Two of these tie the front corners of a wafer lift's end plates together, so 600 are needed a year. The plates' facing surfaces are to stand 91 mm apart. On the post's axis each plate has a locating bore 8 mm across and 1.8 mm deep, then a clearance hole for an M5 screw that reaches up to 11.2 mm past the plate's face. The post pushes or pulls with up to 505 N. A fitter's driver passes just under 16 mm from the axis, and the posts stand uncovered in dry clean-room air.

The length between shoulders is what matters: it must match the back of the frame, so both shoulders square up the plates at 91 mm. Stainless 303 turns well and needs only passivation. Both ends are alike, so one turning program serves both.

Each end has a spigot 7.95 mm across and 1.5 long. It centres with 0.05 mm of play and stays 0.3 mm off the bottom of its 1.8 mm bore, so the shoulder carries the load. The M5 thread is 16 mm deep, beyond the reach of the screw.

The 12 mm diameter follows from the end: an M5 thread leaves about 1.5 mm of wall in the spigot, and the shoulder round it is 1.7 mm wide inside its chamfer. Strength is no issue, since 505 N on the 93 mm² beside the thread is 5.4 MPa.

CAD program (FreeCAD, mm):

```python
"""Post."""

import FreeCAD as App
import Part
from FreeCAD import Vector

PITCH = {2: 0.4, 3: 0.5, 4: 0.7, 5: 0.8}
TAP_DRILL = {2: 1.6, 3: 2.5, 4: 3.3, 5: 4.2}
RUN_OUT = 3  # pitches of drilled hole under a blind thread
LEAD_IN = 0.3
POST_D, POST_L = 12, 91
SPIGOT_D = 8
SPIGOT_L = 1.5
SPIGOT_PLAY = 0.05
POST_THREAD = 16


def tapped(size, depth, mouth, direction):
    """A blind thread with the drilled run-out under it."""
    thread = Part.makeCylinder(size / 2, depth, mouth, direction)
    drill = Part.makeCylinder(TAP_DRILL[size] / 2, depth + RUN_OUT * PITCH[size], mouth, direction)
    return thread.fuse(drill)


def rims(part, z, radius=None):
    """The edges on the level z; with a radius, only the circles of that radius."""
    edges = [e for e in part.Edges if abs(e.Vertexes[0].Z - z) < 1e-6 and abs(e.CenterOfMass.z - z) < 1e-6]
    if radius is None:
        return edges
    return [e for e in edges if isinstance(e.Curve, Part.Circle) and abs(e.Curve.Radius - radius) < 1e-6]


post = Part.makeCylinder(POST_D / 2, POST_L, Vector(0, 0, -POST_L / 2))
spigot = Part.makeCylinder((SPIGOT_D - SPIGOT_PLAY) / 2, POST_L + 2 * SPIGOT_L, Vector(0, 0, -POST_L / 2 - SPIGOT_L))
post = post.fuse(spigot).removeSplitter()
for end in (-1, 1):
    post = post.makeChamfer(LEAD_IN, rims(post, end * POST_L / 2, POST_D / 2) + rims(post, end * (POST_L / 2 + SPIGOT_L)))
for end in (-1, 1):
    post = post.cut(tapped(5, POST_THREAD, Vector(0, 0, end * (POST_L / 2 + SPIGOT_L)), Vector(0, 0, -end)))

result = post.removeSplitter()
Part.show(result)
```
